- Lies across a file drawer so that legal folders can hang side to side; two per drawer, 40,000 a year.
- Datum: top of the rims, at the drawer's middle.
- Rims: inner faces 306.5 apart, outer faces 311.5 apart, with an outer fold 8.5 deep.
- Folder rods rest on its top edge, which must be level with the rims.
- Pairs of pips on the drawer's inner faces, 9 between centres and 16 down, can hold its ends. Each is 7 across at the root, 3 at the tip and 2 high.
- Fixed parts of the case stand 167 from the middle on both sides.
- Load: half of 25 kg, at worst all in the middle.
- Users lift it out by hand. Dry office.

A flat strip on edge is the simplest beam here: 20 deep and 2.28 thick, in mild steel. With 123 N in the middle it sees 123 × 309 / 4 / 152 = 62 MPa, far below yield.

The top edge has to be level with the rims, so the ends can't just lie on them. Each end rises 7 mm into a saddle that passes over the rim and comes down 8 mm outside it. With 0.4 of play on each face, the saddles also tie the drawer's sides together, which matters when a full drawer pushes them apart.

The 20 mm depth brings the ends down between the pips, and the thickness just fits there, so the bar stays upright and can't slide along the rims. All corners are rounded to 1.2 for the hands. It needs no bends: one blanking die cuts it, and zinc plating stands up to the rods better than paint.

The model, in CadQuery:

```python
"""File bar."""

import cadquery as cq

T = 0.76  # 22 gauge: panels, fascia, drawer bodies
BODY_W = 308
HEM_R = 0.5
PLAY = 0.4
EAR_R = 1.2
FILE_BAR_H, FILE_BAR_T, SADDLE_W, SADDLE_UP, SADDLE_DOWN, SADDLE_LEG = 20, 2.28, 14, 7, 8, 3.5

# Its ends hook over the hemmed rims and tie the sides together
inner, outer = BODY_W / 2 - T - PLAY, BODY_W / 2 + 2 * HEM_R + T + PLAY
end = outer + SADDLE_LEG
half = [(inner, -FILE_BAR_H), (inner, 0), (outer, 0), (outer, -SADDLE_DOWN), (end, -SADDLE_DOWN),
        (end, SADDLE_UP), (end - SADDLE_W, SADDLE_UP), (end - SADDLE_W, 0)]
bar = (
    cq.Workplane("XZ")
    .polyline(half + [(-x, z) for x, z in half[::-1]])
    .close()
    .extrude(FILE_BAR_T / 2, both=True)
    .edges("|Y")
    .fillet(EAR_R)
)

result = bar
```
